Prosthetic index and middle fingers need a gripping surface at the tip, the same piece for both.

1. It sits on a hard plastic fingertip made of two halves, whose joint runs down the middle of the seat.
2. Datum: the start of the fingertip's axis, x toward the tip, z toward the palm side. The seat is flat at z = 0.6 from about x = 4 onward. Behind that it curves up toward the palm side with a 3.5 mm radius, and ends at about z = 3.3, where the plastic behind it is cut to a sloping flat.
3. A groove in the seat runs from x = 5.5 to 9.5, is 2 mm wide and 1.2 mm deep.
4. The fingertip is about 10.4 mm wide and ends at x = 18.5; the pad must continue its shape.
5. It presses on objects with up to 32 N and must not slide off its seat.
6. Skin grease, food and cleaning agents touch it every day.
7. 2,000 a year.

Grease and food rule the choice of rubber: NBR resists oils and grips well enough. It is pressed in a split mould, a cheap tool for 2,000 pieces a year.

The pad is about 4 mm thick, so it can yield round an edge or a pen. Its outside carries on the fingertip's own rounded section and runs almost to the end, so the palm side of the very tip grips with rubber too.

The back is flat for an even film of glue, and the glue bridges both plastic halves. A key 4 mm long, 2 mm wide and 1.2 mm deep fills the groove. It places the pad when it is glued, and takes part of the push along the finger that would otherwise shear the glue alone. The rear end follows the curve of the seat, so its lower 2.7 mm have hard plastic behind them when an object drags the pad backward. The top 1.2 mm stand free above the plastic. The glue must reach right up the curve, or an object that slides toward the tip can catch this edge and lift it.

The part in FreeCAD (millimetres):

```python
"""Long finger pad."""

import math
import FreeCAD as App
import Part
from FreeCAD import Vector

DRAFT = 1.5
MIDDLE = 23.0  # middle joint to the fixed bend
TIP = 18.5     # fixed bend to fingertip
TIP_BEND = 18
PAD_START, PAD_SEAT, PAD_KEY = 1.0, 0.6, (5.5, 9.5, 1.0, 1.2)  # key: from, to, half width, depth


def spline(points, start, end):
    """A cubic spline through points at parameters 0, 1, 2, ... with the given end derivatives."""
    last = len(points) - 1
    first_poles = [points[0], points[0] + start / 3]
    last_poles = [points[-1] - end / 3, points[-1]]
    # the inner poles solve a tridiagonal system
    diagonal = [7 / 12] + [2 / 3] * (last - 3) + [7 / 12]
    inner = [Vector(p) for p in points[1:-1]]
    inner[0] = inner[0] - first_poles[1] * 0.25
    inner[-1] = inner[-1] - last_poles[0] * 0.25
    for k in range(1, len(inner)):
        factor = 1 / (6 * diagonal[k - 1])
        diagonal[k] -= factor / 6
        inner[k] = inner[k] - inner[k - 1] * factor
    inner[-1] = inner[-1] * (1 / diagonal[-1])
    for k in range(len(inner) - 2, -1, -1):
        inner[k] = (inner[k] - inner[k + 1] * (1 / 6)) * (1 / diagonal[k])
    curve = Part.BSplineCurve()
    curve.buildFromPolesMultsKnots(
        first_poles + inner + last_poles,
        [4] + [1] * (last - 1) + [4],
        [float(k) for k in range(last + 1)],
        False,
        3,
    )
    return curve.toShape()


def arch(a, b, up, fullness, spans=12):
    """Half a section from a to b that rises by the vector up. Fullness 2 is an ellipse."""
    centre, half = (a + b) * 0.5, (a - b) * 0.5
    width, height = half.Length, up.Length
    inward = half * (math.tan(math.radians(DRAFT)) * height / width)
    fine = []
    for k in range(121):
        c, s = math.cos(k * math.pi / 120), math.sin(k * math.pi / 120)
        power = 2 / fullness
        fine.append((math.copysign(abs(c) ** power, c), s ** power if 0 < k < 120 else 0))
    run = [0]
    for p, q in zip(fine, fine[1:]):
        run.append(run[-1] + math.hypot((q[0] - p[0]) * width, (q[1] - p[1]) * height))
    points = [a]
    for k in range(1, spans):
        target = run[-1] * k / spans
        i = max(j for j in range(120) if run[j] <= target)
        t = (target - run[i]) / (run[i + 1] - run[i])
        wide, high = (p + (q - p) * t for p, q in zip(fine[i], fine[i + 1]))
        points.append(centre + (half - inward * high) * wide + up * high)
    points.append(b)
    start, end = ((up * way - inward).normalize() * (run[-1] / spans) for way in (1, -1))
    return spline(points, start, end)


def even(rows, count):
    """Rows at even steps, on curves that pass through the given ones without overshoot."""
    steps = [math.hypot(b[0] - a[0], max(abs(v - u) for u, v in zip(a[1:4], b[1:4]))) for a, b in zip(rows, rows[1:])]
    rates = [[(v - u) / h for u, v in zip(a, b)] for a, b, h in zip(rows, rows[1:], steps)]
    slopes = [rates[0], *([2 * p * q / (p + q) if p * q > 0 else 0 for p, q in zip(a, b)] for a, b in zip(rates, rates[1:])), rates[-1]]
    out = []
    for i in range(count):
        s, k = i * sum(steps) / (count - 1), 0
        while k < len(steps) - 1 and s > steps[k]:
            s, k = s - steps[k], k + 1
        t, h = s / steps[k], steps[k]
        out.append([(1 + 2 * t) * (1 - t) ** 2 * a + t * (1 - t) ** 2 * h * p + t * t * (3 - 2 * t) * b + t * t * (t - 1) * h * q
                    for a, b, p, q in zip(rows[k], rows[k + 1], slopes[k], slopes[k + 1])])
    return out


def digit_body(rows):
    """A finger along X through rows (x, z0, z1, half width, fullness)."""
    wires = []
    for x, z0, z1, half, fullness in even(rows, 26):
        a, b = Vector(x, 0, z0), Vector(x, 0, z1)
        wires.append(Part.Wire([
            arch(a, b, Vector(0, half, 0), fullness),
            arch(b, a, Vector(0, -half, 0), fullness),
        ]))
    return Part.makeLoft(wires, True, False, False, 8)


def distal_rows():
    rows, bend = [], math.radians(TIP_BEND)
    for back, low, high, half in [(MIDDLE - 2.0, -3.9, 2.6, 4.6), (MIDDLE - 4.5, -5.2, 4.4, 5.5), (MIDDLE - 8.5, -5.5, 6.2, 5.8)]:
        rows.append((-back * math.cos(bend), back * math.sin(bend) + low, back * math.sin(bend) + high, half, 2.5))
    rows += [(-1.0, -5.6, 4.7, 5.5, 2.5), (3.0, -5.0, 4.4, 5.2, 2.5), (9.0, -4.7, 4.6, 5.2, 2.5)]
    return rows + [(TIP - back, -4.4 * size, 4.0 * size, 5.0 * size, 2.4) for back, size in [(5.0, 1), (2.5, 0.88), (1.0, 0.64), (0.25, 0.35), (0, 0.1)]]


def pad_seat():
    corners = [(PAD_START, PAD_SEAT), (30, PAD_SEAT), (30, 9), (PAD_START - 1.5, 9)]
    points = [Vector(x, -8, z) for x, z in corners]
    seat = Part.Face(Part.makePolygon(points + points[:1])).extrude(Vector(0, 16, 0))
    front = [e for e in seat.Edges if e.CenterOfMass.distanceToPoint(Vector(PAD_START, 0, PAD_SEAT)) < 0.01]
    return seat.makeFillet(3.5, front)


pad = digit_body(distal_rows()).common(pad_seat())
key = Part.makeBox(
    PAD_KEY[1] - PAD_KEY[0], 2 * PAD_KEY[2], PAD_KEY[3],
    Vector(PAD_KEY[0], -PAD_KEY[2], PAD_SEAT - PAD_KEY[3]),
)

result = pad.fuse(key)
Part.show(result)
```
